Design the outer insulator that leads a 12 mm copper stem, at 380 V and 152 A, through the cover of an oil-filled transformer. It stands on a gasket of 50 mm outside diameter, 5 mm thick when squeezed. Below that come the 8 mm cover with a 28 mm hole, a 2 mm washer, and a lower insulator with a recess 30 mm wide and 12 mm deep that must be engaged. On top, a rubber ring of 24 mm outside diameter seals the stem, under a brass cap with a skirt of 38 mm bore that reaches 3 mm below the insulator's top. Neighbouring stems are 72 mm apart. It works under a hood, with damp and frost, from -45 °C to hot oil. Make 900 a year.

Porcelain keeps its insulation when hot, damp or oily, and bears the stem's clamping force well. The shape is fully round, so it is turned before firing, then glazed.

The foot is 50 mm across, to cover the gasket. From it a 26 mm neck goes down 25 mm: 15 mm through gasket, cover and washer, and 10 mm into the recess, 2 mm short of its floor. The neck has 2 mm of play in the hole, for firing tolerance, and its 14 mm bore leaves a 6 mm wall round the stem.

The body stands 50 mm high. The cap's edge is then 50 - 3 + 5 = 52 mm above the cover, far more than 380 V needs. A shed between two waists lengthens the path that damp can take. The head is 36 mm across, to enter the cap, and a recess of 26 x 3 mm keeps the sealing ring centred. Outer corners are rounded by 2 mm, but for the foot's lower edge and the neck's end.

CAD program (CadQuery, mm):

```python
"""Input insulator."""

import cadquery as cq

GASKET_SEAT = 5
INPUT_X = (110, 182, 254)
INPUT = {"stem": 12, "hole": 28, "d": 50, "h": 50, "length": 165, "under": 70, "threads": (32, 36), "seat": 6, "washers": (2.5, 2.5), "at": INPUT_X}
NECK_L = 20
NECK_PLAY = 2
SEAL_RECESS = 3
kind = INPUT

bore, neck, r, h, seal = kind["stem"] / 2 + 1, (kind["hole"] - NECK_PLAY) / 2, kind["d"] / 2, kind["h"], kind["stem"] / 2 + 7
waist = r - 8
section = [
    (bore, -NECK_L - GASKET_SEAT), (neck, -NECK_L - GASKET_SEAT), (neck, 0), (r, 0), (r, 0.2 * h), (waist, 0.35 * h), (waist, 0.5 * h),
    (r, 0.55 * h), (r, 0.65 * h), (waist + 1, 0.8 * h), (waist + 1, h), (seal, h), (seal, h - SEAL_RECESS), (bore, h - SEAL_RECESS),
]

result = (
    cq.Workplane("XZ")
    .polyline(section)
    .close()
    .revolve(360, (0, 0, 0), (0, 1, 0))
    .edges("%CIRCLE")
    .filter(lambda e: e.radius() > waist - 0.1 and e.Center().z > 0.1)
    .fillet(2)
)
```
